Please design the lift-off middle cover for the front of a balloon forming machine's bed. It keeps fingers and drips off slides and air cylinders, and comes off without tools for service.

Datum: x from the machine's middle, y up the deck from the tube's line, z from the deck.

- Fixed end covers start at x = ±735.6. Their top is at z = 70 and their front face at y = -88; line up with both.
- Two posts, tapped M5, stand at (±336, -76) with their tops at z = 68.5. Hand knobs go in from above.
- Carriages 44 wide run along y = 0 at cover level.
- Cylinders at y = -52 reach z = 66.
- Between x = -225 and 280, mould parts rise through cover level as far forward as y = -34. Leave about 10 mm round them.
- A guard switch on the deck at x = -260 needs a target, 30 × 18 × 4, glued to the cover's inside at y = -86.5.
- A light curtain begins just above the cover's front edge. It stops slides and mould when a hand reaches in.
- An emergency stop button stands in front of the cover at (-659, -135), 39 across and 34 high.

We need 60 a year, to be wiped down daily.

The cover needs a top, a front and room for moving parts. One fold does that: 1.5 mm DC01 steel, laser cut, folded and powder coated. No tool has to be paid for at 60 a year.

It is 1,470 long, which leaves 0.6 to each end cover. The top runs from y = -88 to -23.5, so a carriage passes with 1.5 to spare. The skirt ends 1 above the deck. It stiffens the long, narrow top and gives the switch's target a flat face.

Round the mould station the rear edge steps forward to y = -45 between x = -325 and 304, with slanted ends. This clears the mould parts by 11 and leaves a strip 43 wide over most of the jacket's front cylinder. A finger still fits into this opening and into the carriages' slot; there the light curtain has to guard it.

Two 5.5 holes take the M5 knobs. The underside lies at z = 68.5, directly on the posts, so that the knobs clamp the sheet without bending it. For the same reason the skirt ends at z = 1: one that reached down to z = 0 would land first if it were folded 0.3 too deep, and the knobs would bend the top. With the gap, such a fold still leaves 0.7.

The model, in build123d:

```python
"""Bed cover. With its two knobs out, it is drawn forward, which opens its guard switch, and lifted over the stop button."""

from build123d import *

COVER_T = 1.5
COVER_TOP = 70
COVER_FRONT = -88
SKIRT_END = 1  # clear of the deck, so that the top lands on the posts
SLOT_HALF = 23.5
COVER_SEAM = 735
BAY_Y, BAY_X = -45, (-390, -325, 304, 375)  # the opening round the mould station
KNOB_POSTS = [(-336, -76), (336, -76)]
X, Y, Z = (1, 0, 0), (0, 1, 0), (0, 0, 1)
NZ = (0, 0, -1)
LOW = (Align.CENTER, Align.CENTER, Align.MIN)
CUT = Mode.SUBTRACT
CLEAR = {3: 3.4, 4: 4.5, 5: 5.5, 6: 6.6}


def at(point, way=Z, across=None):
    """A place whose z axis points that way."""
    return Location(Plane(origin=point, z_dir=way, x_dir=across or (Y if abs(way[0]) > 0.9 else X)))


def level(points, z):
    return [(x, y, z) for x, y in points]


def rods(points, way, d, length, mode=Mode.ADD):
    with Locations(*[at(p, way) for p in points]):
        Cylinder(d / 2, length, align=LOW, mode=mode)


def holes(points, way, d, depth):
    rods(points, way, d, depth, CUT)


def outline(corners):
    """A sketch through corners (a, b) or (a, b, radius)."""
    with BuildSketch() as sketch:
        Polygon(*[c[:2] for c in corners], align=None)
        for a, b, *radius in corners:
            if radius and radius[0]:
                fillet(sketch.vertices().sort_by_distance((a, b, 0))[0], radius[0])
    return sketch.sketch


def prism(corners, plane, start, end, mode=Mode.ADD):
    extrude(plane.offset(start) * outline(corners), amount=end - start, dir=plane.z_dir, mode=mode)


def inset(line, t):
    """The line that runs t to the left of another."""
    ways = [(Vector(b[:2]) - Vector(a[:2])).normalized() for a, b in zip(line, line[1:])]
    lefts = [Vector(-w.Y, w.X) for w in (ways[0], *ways, ways[-1])]
    return [tuple(Vector(p[:2]) + (m + n) * (t / (1 + m.dot(n))))[:2] for p, m, n in zip(line, lefts, lefts[1:])]


def folded(line, t):
    """Section of a sheet that lies to the left of a line. Inner radii are t, or a corner's third figure."""
    near, far = [line[0]], [inset(line, t)[0]]
    for a, b, c, other in zip(line, line[1:], line[2:], inset(line, t)[1:]):
        r, left = (b[2] if len(b) > 2 else t), (b[0] - a[0]) * (c[1] - b[1]) > (b[1] - a[1]) * (c[0] - b[0])
        near.append((*b[:2], r + t * left))
        far.append((*other, r + t * (not left)))
    return near + [line[-1], inset(line, t)[-1]] + far[::-1]


def cover_section(rear, start, end):
    prism(folded([(rear, COVER_TOP), (COVER_FRONT, COVER_TOP), (COVER_FRONT, SKIRT_END)], COVER_T), Plane.YZ, start, end)


a, b, c, d = BAY_X
with BuildPart() as cover:
    cover_section(-SLOT_HALF, -COVER_SEAM, COVER_SEAM)
    prism([(a, -SLOT_HALF), (b, BAY_Y), (c, BAY_Y), (d, -SLOT_HALF)], Plane.XY, COVER_TOP - COVER_T, COVER_TOP, CUT)
    holes(level(KNOB_POSTS, COVER_TOP), NZ, CLEAR[5], COVER_T)

result = cover.part
```
